An electrical cabinet of about 290 kg hangs off the rear of a gantry frame, and two bearers carry it. Design the bearer.

Distances run from the frame's rear edge. In front of the edge there are 190 mm of flat steel deck, 20 mm thick, which can be tapped. The cabinet's steel floor lies from 24 to 423 mm behind the edge and rests on the bearers. Its centre of mass is roughly 220 mm behind the edge, and roughly 190 mm to one side of the cabinet's middle, as the cooler and the heavy drives are at one end. The bearers stand 1260 mm apart, evenly about that middle.

Cables up to 28 mm thick leave through the cabinet's floor and turn under it into the frame, so they need at least 60 mm of height there. The cabinet comes off as one unit by crane, with fixings that can be reached from above while it is in place. The gantry accelerates at about 2 m/s². Eight bearers a year.

The bearer is a cantilever that also makes room for cables, and box tube does both. I use S235 tube, 100 × 80 × 5 mm, sawn to 560 mm. Its 80 mm height gives the cables more than the 60 mm they need.

The cabinet weighs 2.85 kN, and the bearer on its heavier side carries (630 + 190)/1260 of that. This is 1.85 kN at 220 mm, or about 407 N·m at the frame's edge. The section modulus is roughly 42,000 mm³, so the stress is about 10 MPa. Stiffness and a wide weld face settle the size, not strength.

It rests on 144 mm of the deck. Two M12 screws stand 114 and 39 mm in front of the edge, clear of the cabinet. If the front one takes the whole moment, it pulls 407/0.114 = 3.6 kN.

The bottom wall has 13.5 mm holes for the screws. The top wall has 20 mm holes above them, so that head and key pass through and the tube isn't crushed. Powder coating follows welding.

CAD program (FreeCAD, mm):

```python
"""Cabinet skid: the bearer, built with its front end at y = 0, y to the rear and z = 0 at half its height.

The frame's rear edge is at y = 144. SKID_Y and SKID_SCREW_Y are measured from the machine's middle, where that edge is at 2274.
"""

import FreeCAD as App
import Part
from FreeCAD import Vector

DOWN = Vector(0, 0, -1)
CLEAR = {3: 3.4, 4: 4.5, 5: 5.5, 6: 6.6, 8: 9, 10: 11, 12: 13.5, 14: 15.5, 16: 17.5, 20: 22}  # ISO 273 medium


def holes(spots, way, d, depth):
    """Holes that start at spots."""
    return [Part.makeCylinder(d / 2, depth, at, way) for at in spots]


SKID = (100, 80, 5)
SKID_Y = (2130, 2690)
SKID_SCREW_Y = (2160, 2235)
SKID_HOLES = [
    hole
    for d, z in ((20, SKID[1] / 2), (CLEAR[12], SKID[2] - SKID[1] / 2))
    for hole in holes([Vector(0, y - SKID_Y[0], z) for y in SKID_SCREW_Y], DOWN, d, SKID[2])
]


def rounded_bar(wide, high, length, radius):
    box = Part.makeBox(wide, length, high, Vector(-wide / 2, 0, -high / 2))
    return box.makeFillet(radius, [e for e in box.Edges if e.BoundBox.YLength > length / 2])


def tube(wide, high, wall, length):
    outer = rounded_bar(wide, high, length, 1.5 * wall)
    inner = rounded_bar(wide - 2 * wall, high - 2 * wall, length, 0.5 * wall)
    return outer.cut(inner)


skid = tube(*SKID, SKID_Y[1] - SKID_Y[0])
skid = skid.cut(SKID_HOLES)

result = skid
Part.show(result)
```
